Design the seat for the tether connector on an ROV's hull, 100 a year. The hull is a PVC-U tube, 105 mm outside and 89 inside. On its crown it has a round pocket 32 mm across, with a flat floor 48.5 mm from the hull's axis, and a 20 mm hole through that floor.

The connector has an M12 x 1 shank 14 mm long under an 18 mm flange. An O-ring under the flange, within a 16 mm circle, needs a flat, smooth face. Leads leave the shank's end into the dry hull, where everything nearer the axis than 40 mm is taken. The handle's foot stands 18 mm from the pocket's centre.

It works at 150 m, 1.5 MPa, in fresh and sea water, and must not leak around its own seat.

The connector wants a flat seal face and a good length of thread; the hull offers a curved wall 8 mm thick. A boss gives both. PVC-U is the hull's own material, so solvent cement joins them into one piece, and a round part is quickest turned from rod.

It has two diameters. The 31.9 mm body fills the pocket and the 19.9 mm neck fills the hole, each with 0.05 mm all round for cement. Water pushes on the body with 1.5 MPa x 800 mm² = 1.2 kN. The shoulder between the diameters takes that on the pocket's floor, at about 2.5 MPa, so the cement only has to seal.

The top stands 55.5 mm from the axis, 3 above the hull's crown. Its rim is rounded by 2 mm, which leaves a flat 28 mm wide for the 18 mm flange. The foot ends at 42.5 mm. That gives 13 mm of M12 x 1 thread, and the shank's end just comes through for its leads.

CAD program (CadQuery, mm):

```python
"""Socket boss."""

import cadquery as cq

BOND = 0.05  # line of solvent cement
POCKET_R = 48.5  # floor of the boss's pocket, from the hull's axis, where z = 0
SOCKET_THREAD = 12
BOSS_D = 32
BOSS_TOP = 55.5
BOSS_NECK, BOSS_FOOT = 20, 42.5
BOSS_RIM = 2

outside, neck, hole = BOSS_D - 2 * BOND, BOSS_NECK - 2 * BOND, SOCKET_THREAD
boss = (
    cq.Workplane("XZ")
    .moveTo(hole / 2, BOSS_FOOT)
    .lineTo(neck / 2 - 0.5, BOSS_FOOT)
    .lineTo(neck / 2, BOSS_FOOT + 0.5)
    .lineTo(neck / 2, POCKET_R)
    .lineTo(outside / 2, POCKET_R)
    .lineTo(outside / 2, BOSS_TOP - BOSS_RIM)
    .tangentArcPoint((outside / 2 - BOSS_RIM, BOSS_TOP), relative=False)
    .lineTo(hole / 2, BOSS_TOP)
    .close()
    .revolve(360, (0, 0, 0), (0, 1, 0))
)

result = boss
```
